The drive end of an 82 mm square servo motor needs an end piece that bolts the motor to its machine, carrying about 3.6 kg and 7.5 Nm, and locates the rotor; it runs at up to 110 °C, must keep out splashing water, and 3,000 are needed a year. From the mounting face inward, the machine requires a 50 mm pilot standing 2.5 mm proud and four 6.6 mm holes on a 95 mm circle; a 17 x 30 x 5 mm shaft seal lies from 0 to 5 mm, a bearing of 40 mm outside diameter from 8 to 20 mm, and behind it a keeper ring held by three M3 screws on a 50 mm circle. The motor housing starts at 8 mm with a 73 mm bore, M4 threads at ±36, ±20 mm and a 3 mm dowel at 20, -36 mm, and the winding begins at 25 mm.

A flange, a bearing hub and a spigot in one piece, 3,000 times a year, suit a die casting in A380. Only fits, faces and holes are machined. Bearing seat and spigot are turned in one chucking, since together they centre the rotor in the stator.

The bearing seat is 11.75 mm deep for a 12 mm bearing, so the keeper presses on the outer ring and not on the hub. The web between hub and spigot is 4 mm thick and stiffened by six 3 mm ribs. A ring-shaped core in the pilot removes what would be a thick lump round the seal.

The M4 heads lie in counterbores 4.4 mm deep, below the mounting face. A groove in the 72.96 mm spigot takes an O-ring against water. The dowel hole is 3.1 mm, because the spigot does the centring and the dowel only sets the angle.

The part in CadQuery (millimetres):

```python
"""Front shield."""

import math
import cadquery as cq

LEAD = 0.5  # lead-in chamfer
EDGE = 0.3  # broken edge
SLIP = 0.04  # clearance of a spigot, off the shaft
CLEAR = {2.5: 2.7, 3: 3.4, 4: 4.5, 5: 5.5, 6: 6.6}  # ISO 273
PITCH = {2.5: 0.45, 3: 0.5, 4: 0.7, 5: 0.8, 6: 1, 17: 1}
COUNTERBORE = 7.5  # for M4
FRONT_BEARING = (17, 40, 12)  # 6203
GLAND_W = 2
GLAND_DEPTH = 1.15
SQUARE = 82
SHIELD_T = 8
SHIELD_R = 6
MOTOR_PILOT_D = 50
MOTOR_PILOT_H = 2.5
MOTOR_PCD = 95
TIE_AT = (36, 20)
TIE_SINK = 4.4
SHIELD_DOWEL = (3, 8)
FRONT_DOWEL_AT = (20, -36)
SHIELD_DOWEL_HOLE = SHIELD_DOWEL[0] + 0.1  # the spigot centres a shield, and the dowel only clocks it
FRONT_SPIGOT_D, SPIGOT_L, SPIGOT_BORE = 73, 5, 67
CORE_DRAFT = 3
STOCK = 0.5
SEAL = (17, 30, 5)  # narrow lip seal
FRONT_WEB = 4
FRONT_HUB_D = 47
KEEPER_PCD = 50
KEEPER_BOSS_D = 7
RIB_T = 3
PILOT_CORE = (35, 45, 3)  # ring cored out of the pilot: inside, outside, floor
KEEPER, KEEPER_DEPTH, KEEPER_NIP = (34, 60, 3), 7.5, 0.25


def polar(r, angle):
    return (r * math.cos(math.radians(angle)), r * math.sin(math.radians(angle)))


def circle_of(d, count, first=0):
    return [polar(d / 2, first + 360 * k / count) for k in range(count)]


def corners_of(x, y):
    return [(x, y), (-x, y), (-x, -y), (x, -y)]


def lean(height, angle=CORE_DRAFT):
    """What draft takes off a diameter over that height."""
    return 2 * height * math.tan(math.radians(angle))


BOLT_HOLES = circle_of(MOTOR_PCD, 4, 45)
TIE_HOLES = corners_of(*TIE_AT)
KEEPER_HOLES = circle_of(KEEPER_PCD, 3, 90)


def chamfered(outline):
    """A turned outline as plain (diameter, z) points, with its chamfers worked in."""
    points = []
    for k, (d, z, *size) in enumerate(outline):
        if not size:
            points.append((d, z))
            continue
        for other in (outline[k - 1], outline[(k + 1) % len(outline)]):
            share = size[0] / math.hypot((other[0] - d) / 2, other[1] - z)
            points.append((d + (other[0] - d) * share, z + (other[1] - z) * share))
    return points


def turned(outline):
    """The solid of revolution of a (diameter, z) outline."""
    return cq.Workplane("XZ").polyline([(d / 2, z) for d, z in chamfered(outline)]).close().revolve()


def ring_core(outline, floor, radius):
    """A cored ring, with the corners at its floor rounded."""
    points = [(d / 2, z) for d, z in outline]
    section = cq.Sketch().polygon(points + points[:1]).vertices(floor).fillet(radius)
    return cq.Workplane("XZ").placeSketch(section).revolve()


def drill_depth(size, depth):
    return depth + 3 * PITCH[size]


def tapped(size, depth):
    """A blind thread from z = 0 down, with its core hole."""
    core, deep = size - PITCH[size], drill_depth(size, depth)
    return turned([(0, 0), (size, 0), (size, -depth), (core, -depth), (core, -deep), (0, -deep - 0.18 * core)])


def pilot_drill(d):
    return round(d - 0.2, 1)


def reamed(d, depth):
    """A blind dowel hole from z = 0 down, with its lead-in and pilot hole."""
    pilot = pilot_drill(d)
    return turned([
        (0, 0), (d + 2 * EDGE, 0), (d, -EDGE), (d, -depth), (pilot, -depth), (pilot, -depth - 1), (0, -depth - 1 - 0.18 * pilot)])


SWING = 120  # a facing cut clears the corners at this diameter
FRONT_END = SHIELD_T + FRONT_BEARING[2] - KEEPER_NIP  # the keeper bears on the bearing, not on the hub
FRONT_TURNED = [
    (SEAL[1], -MOTOR_PILOT_H, LEAD), (MOTOR_PILOT_D, -MOTOR_PILOT_H, LEAD), (MOTOR_PILOT_D, 0), (SWING, 0), (SWING, SHIELD_T), (FRONT_SPIGOT_D - SLIP, SHIELD_T),
    (FRONT_SPIGOT_D - SLIP, SHIELD_T + SPIGOT_L, LEAD), (62, SHIELD_T + SPIGOT_L), (62, FRONT_END), (FRONT_BEARING[1], FRONT_END, LEAD), (FRONT_BEARING[1], SHIELD_T),
    (KEEPER[0], SHIELD_T), (KEEPER[0], SEAL[2] + 1.5), (SEAL[1] - 3, SEAL[2] + 1.5), (SEAL[1] - 3, SEAL[2]), (SEAL[1], SEAL[2])]


def cast_front_shield():
    """The die casting, parted at the flange's front face, with its bores still solid."""
    nose, rim, top = -MOTOR_PILOT_H - STOCK, SHIELD_T + SPIGOT_L + STOCK, FRONT_END + STOCK
    pilot, spigot, room = MOTOR_PILOT_D + 2 * STOCK, FRONT_SPIGOT_D + 2 * STOCK, SPIGOT_BORE + 1
    flange = (
        cq.Workplane("XY", origin=(0, 0, -STOCK))
        .placeSketch(cq.Sketch().rect(SQUARE, SQUARE).vertices().fillet(SHIELD_R))
        .extrude(SHIELD_T + 2 * STOCK, taper=1.5)
    )
    body = turned([
        (0, nose), (pilot, nose), (pilot + lean(3), 0), (spigot + lean(6), SHIELD_T), (spigot, rim), (FRONT_HUB_D + 1, rim), (FRONT_HUB_D + 1, top), (0, top)])
    pocket = ring_core([
        (FRONT_HUB_D, top), (FRONT_HUB_D + lean(top - FRONT_WEB, 2), FRONT_WEB), (room - lean(rim - FRONT_WEB), FRONT_WEB), (room, rim), (room, top)], "<Y", 1.5)
    bosses = (
        cq.Workplane("XY", origin=(0, 0, FRONT_WEB))
        .pushPoints(KEEPER_HOLES)
        .circle((KEEPER_BOSS_D + lean(top - FRONT_WEB, 2)) / 2)
        .extrude(top - FRONT_WEB, taper=2)
    )
    ribs = (
        cq.Workplane("XY", origin=(0, 0, FRONT_WEB - 1))
        .polarArray((FRONT_HUB_D + SPIGOT_BORE) / 4, 0, 360, 6)
        .rect(13, RIB_T)
        .extrude(7, taper=CORE_DRAFT)
    )
    inner, outer, floor = PILOT_CORE
    pilot_core = ring_core([
        (inner, nose), (outer, nose), (outer - lean(floor - nose, 5), floor), (inner + lean(floor - nose, 5), floor)], ">Y", 1.5)
    return flange.union(body).cut(pocket).union(bosses).union(ribs).cut(pilot_core)


gland = (
    cq.Workplane("XY", origin=(0, 0, SHIELD_T + 1.5))
    .circle(FRONT_SPIGOT_D / 2)
    .circle(FRONT_SPIGOT_D / 2 - GLAND_DEPTH)
    .extrude(GLAND_W)
)

shield = (
    cast_front_shield()
    .intersect(turned(FRONT_TURNED))
    .cut(gland)
    .copyWorkplane(cq.Workplane("XY"))
    .pushPoints(BOLT_HOLES)
    .circle(CLEAR[6] / 2)
    .cutThruAll()
    .pushPoints(TIE_HOLES)
    .circle(CLEAR[4] / 2)
    .cutThruAll()
    .pushPoints(TIE_HOLES)
    .circle(COUNTERBORE / 2)
    .cutBlind(TIE_SINK)
)
shield = shield.cut(reamed(SHIELD_DOWEL_HOLE, 3).translate((*FRONT_DOWEL_AT, SHIELD_T)))
for x, y in KEEPER_HOLES:
    shield = shield.cut(tapped(3, KEEPER_DEPTH).translate((x, y, FRONT_END)))

result = shield
```
